Floor of a driverless cart's welded chassis, 60 a year, indoors. It ties the uprights together and holds equipment; beams above take the bending. Positions are from its centre, x along travel, in mm. The 3 mm body skin measures 1200×1100 outside.

- Welded on top: bulkheads at x -390 and 310, tabs 40×8 at y ±120; 8 mm uprights, 90 wide along x, at (±310,±490), tabs 40 along x.
- Welded underneath: a 4 mm skirt, 1150×1050 outside.
- Passing through: drives, x ±105, y ±510; rocker pivots, x to 180, y ±260 to ±511; 20 mm arms at y ±310, x to 535; casters sweeping 236 at (±450,±400); scanners 112×106 at (±512,0), turned at (-200,±462), in brackets 120 wide.
- M6 screws from below: (±300,±534), (±584,±110), (±584,±230).
- M5 threads, rectangles: 196×486 about x 460; 110×486 about -505; 880×150 about 0; 60×60 about -230; 56×160 about ±518; 160×56 about (-200,±468).
- 20 mm grommet holes: (540,270), (-540,-270), (-411,0).

So many openings in one flat part call for laser cutting, from 8 mm S355. That thickness gives an M5 thread ten pitches, so equipment screws straight in without nuts below.

The outline is 1190 x 1090, which keeps it 2 mm inside the skin. One slot 224 wide crosses the plate for both drives. It opens into the wheel wells, which reach x = 190, and into 40 mm slots for the arms. The caster wells are 244 across, 4 mm clear of the sweep all round.

The price is thin edges: 29 mm remains beside the drive slot and 23 beside the casters. The beams above have to bridge these places.

Tab slots are 0.4 larger than the tabs, so uprights and bulkheads locate themselves for welding. Two scanner threads, at (-280,±496), reach 0.5 under the outer faces of the left uprights, where a weld would fill them. So the plate is tapped before welding, and the welds on those two faces run from x = -355 to -290: they stop 7.5 short of the threads and still hold 65 of each upright's 90. The corners of the drive slot and the scanner openings have 8 mm radii.

The part in CadQuery (millimetres):

```python
"""Bottom plate."""

import cadquery as cq

CLEAR = {3: 3.4, 4: 4.5, 5: 5.5, 6: 6.6, 8: 9, 10: 11, 16: 17.5}
BODY_L = 1200
BODY_W = 1100
SKIN = 3  # sheet of the shells
SKIRT_BACK = 25
SKIRT_T = 4
LUG_HOLE = 13
LUG_X = 300
LUG_YS = (110, 230)
PLATE_T = 8
PLATE_GAP = 5  # from the bottom plate to the walls' outside
SIDE_Y = 490
BULKHEAD_TAB_Y = 120
UPRIGHT_X = 310
TAB_L = 40  # tabs that locate the uprights for welding
TAB_PLAY = 0.2
SMALL_WAY = 20
SENSOR_WAYS = [(540, 270), (-540, -270), (-411, 0)]
MOTOR_SLOT_W = 224
WHEEL_WELL_X = 190  # from the motors' slot as far as this
WHEEL_WELL_Y = (255, 516)  # wide enough to draw a wheel off its shaft
ARM_SLOT_GAP = 10
CASTER_WELL_D = 244
CASTER_X = 450
CASTER_Y = 400
REDUCER_FACE = 280
CARRIER_FLANGE_T = 20
ARM_AT = REDUCER_FACE + CARRIER_FLANGE_T
ARM_T = 20
ARM_TIP = 535
LIFT_X = -40  # midway between the bulkheads
TIER_L = 750
BAR = 50
CROSS_DX = (TIER_L - BAR) / 2
PANEL_X = 460
PANEL_BOLTS = (196, 486)
CONTROL_X = -505
CONTROL_BOLTS = (110, PANEL_BOLTS[1])
SCANNER_IN = 82  # one hangs head down behind each of the four walls, and looks out under this plate, 55 mm above the ground
SCANNER_X = BODY_L / 2 - SCANNER_IN
SIDE_SCANNER_AT = (-200, BODY_W / 2 - SCANNER_IN)
SCANNER_WELL = (120, 128)
SCANNER_HAT_BOLTS = (56, 160)
GUIDE_X = 440
GUIDE_BOLTS = 150
READER_X = -230
READER_BOLTS = 60


def grid(length, width, x=0, y=0):
    """The four corners of a rectangle about x, y."""
    return [(x + i * length / 2, y + j * width / 2) for j in (-1, 1) for i in (-1, 1)]


def pair(pitch, x=0, y=0):
    """Two places along x."""
    return [(x - pitch / 2, y), (x + pitch / 2, y)]


def sides(pitch, x=0):
    """Two places along y."""
    return [(x, -pitch / 2), (x, pitch / 2)]


LUG_SPOTS = [(s * x, side * y) for side in (-1, 1) for s in (-1, 1) for x, y in
             [(LUG_X, BODY_W / 2 - SKIN - LUG_HOLE), *((BODY_L / 2 - SKIN - LUG_HOLE, y) for y in LUG_YS)]]
STANDOFF_HOLES = grid(*PANEL_BOLTS, PANEL_X) + grid(*CONTROL_BOLTS, CONTROL_X)
SCANNER_HOLES = [hole for side in (-1, 1) for hole in
                 grid(*SCANNER_HAT_BOLTS, side * SCANNER_X) + grid(*SCANNER_HAT_BOLTS[::-1], SIDE_SCANNER_AT[0], side * SIDE_SCANNER_AT[1])]
GUIDE_HOLES = grid(2 * GUIDE_X, GUIDE_BOLTS)
READER_HOLES = grid(READER_BOLTS, READER_BOLTS, READER_X)

# the plate with its slots and wells, all corners rounded
plate = (
    cq.Workplane("XY")
    .rect(BODY_L - 2 * PLATE_GAP, BODY_W - 2 * PLATE_GAP)
    .extrude(PLATE_T)
    .faces(">Z").workplane(origin=(0, 0, PLATE_T))
    .rect(MOTOR_SLOT_W, 2 * WHEEL_WELL_Y[1])
    .cutBlind(-PLATE_T)
    .pushPoints(sides(sum(WHEEL_WELL_Y)))
    .rect(WHEEL_WELL_X, WHEEL_WELL_Y[1] - WHEEL_WELL_Y[0], centered=(False, True))
    .cutBlind(-PLATE_T)
    .pushPoints(sides(2 * ARM_AT + ARM_T))
    .rect(ARM_TIP + ARM_SLOT_GAP, ARM_T + 2 * ARM_SLOT_GAP, centered=(False, True))
    .cutBlind(-PLATE_T)
    .pushPoints(pair(BODY_L - 2 * (SKIRT_BACK + SKIRT_T) - SCANNER_WELL[0]))
    .rect(*SCANNER_WELL)
    .cutBlind(-PLATE_T)
    .pushPoints(sides(BODY_W - 2 * (SKIRT_BACK + SKIRT_T) - SCANNER_WELL[0], SIDE_SCANNER_AT[0]))
    .rect(*SCANNER_WELL[::-1])
    .cutBlind(-PLATE_T)
    .edges("|Z").fillet(PLATE_T)
)

# caster wells and the slots for the tabs
plate = (
    plate.faces(">Z").workplane(origin=(0, 0, PLATE_T))
    .pushPoints(grid(2 * CASTER_X, 2 * CASTER_Y))
    .circle(CASTER_WELL_D / 2)
    .cutBlind(-PLATE_T)
    .pushPoints(grid(2 * CROSS_DX, 2 * BULKHEAD_TAB_Y, LIFT_X))
    .rect(PLATE_T + 2 * TAB_PLAY, TAB_L + 2 * TAB_PLAY)
    .cutBlind(-PLATE_T)
    .pushPoints(grid(2 * UPRIGHT_X, 2 * SIDE_Y))
    .rect(TAB_L + 2 * TAB_PLAY, PLATE_T + 2 * TAB_PLAY)
    .cutBlind(-PLATE_T)
)

plate = (
    plate.faces(">Z").workplane(origin=(0, 0, PLATE_T))
    .pushPoints(SENSOR_WAYS).hole(SMALL_WAY)
    .pushPoints(LUG_SPOTS).hole(CLEAR[6])
    .pushPoints(STANDOFF_HOLES + GUIDE_HOLES + READER_HOLES + SCANNER_HOLES)
    .hole(5)  # M5, tapped before welding; the left uprights' outer welds end at x = -290, short of two of them
)

result = plate
```
